The lever cap that clamps a plane's blade hooks under the head of this screw, and the screw's height sets the clamping force. It stands square to the bed of the frog, an iron casting.

Heights are from the bed:
- The frog can be drilled 15 mm deep.
- Blade and chipbreaker lie on the bed, 4 mm thick together. Both lift off over the head through openings 11 mm wide.
- The cap's keyhole is 11 mm wide at one end and 6.5 mm at the other. The head bears on it at 13 mm.
- The clamp's stiffness is about 6,500 N/mm. Normal pull is 600 N, and 1,200 N if set too tight.
- Users set it with a screwdriver and need fine control. It should also go in at least 1 mm further than the normal position.
- We build 20,000 planes a year.

Fine control decides the thread. With M6 x 0.75, an eighth of a turn moves the head 0.094 mm and changes the pull by about 610 N; the usual 1 mm pitch would change it by about 810 N. The 6 mm shank slides in the keyhole's 6.5 mm end.

The head is 10 mm across, so it passes the 11 mm openings and still bears on both sides of the narrow slot. It is 3 mm thick, with a screwdriver slot 1.5 mm wide.

The shank is 24 mm long: 13 mm up to the cap's seat and 11 mm in the frog. The hole is tapped 13 mm deep, which leaves 2 mm to screw further in. At 1,200 N the 5.2 mm core carries about 57 MPa. Cold-heading steel C10C stands that easily, so the screw is headed, its thread rolled, and blackened.

CAD program (OpenSCAD, mm):

```openscad
// Cap screw. z = 0 is the underside of the head, 13 mm above the bed; the shank points down.

$fn = 96;

M6 = 6;
SLOT_W = 1.5;
SLOT_DEPTH = 1.6;
CAP_HEAD = [10, 3];
CAP_SCREW_L = 24;
eps = 0.01;

// A shank with a chamfered tip under a crowned head.
function screw_profile(d, length, head) =
    let (r = head[0] / 2, h = head[1])
    [
        [0, -length],
        [d / 2 - 0.5, -length],
        [d / 2, 0.5 - length],
        [d / 2, 0],
        [r, 0],
        [r, h - 1],
        [r - 0.6, h - 0.45],
        [r - 2, h],
        [0, h]
    ];

module slot() {
    translate([-10, -SLOT_W / 2, CAP_HEAD[1] - SLOT_DEPTH])
        cube([20, SLOT_W, SLOT_DEPTH + eps]);
}

difference() {
    rotate_extrude()
        polygon(screw_profile(M6, CAP_SCREW_L, CAP_HEAD));
    slot();
}
```
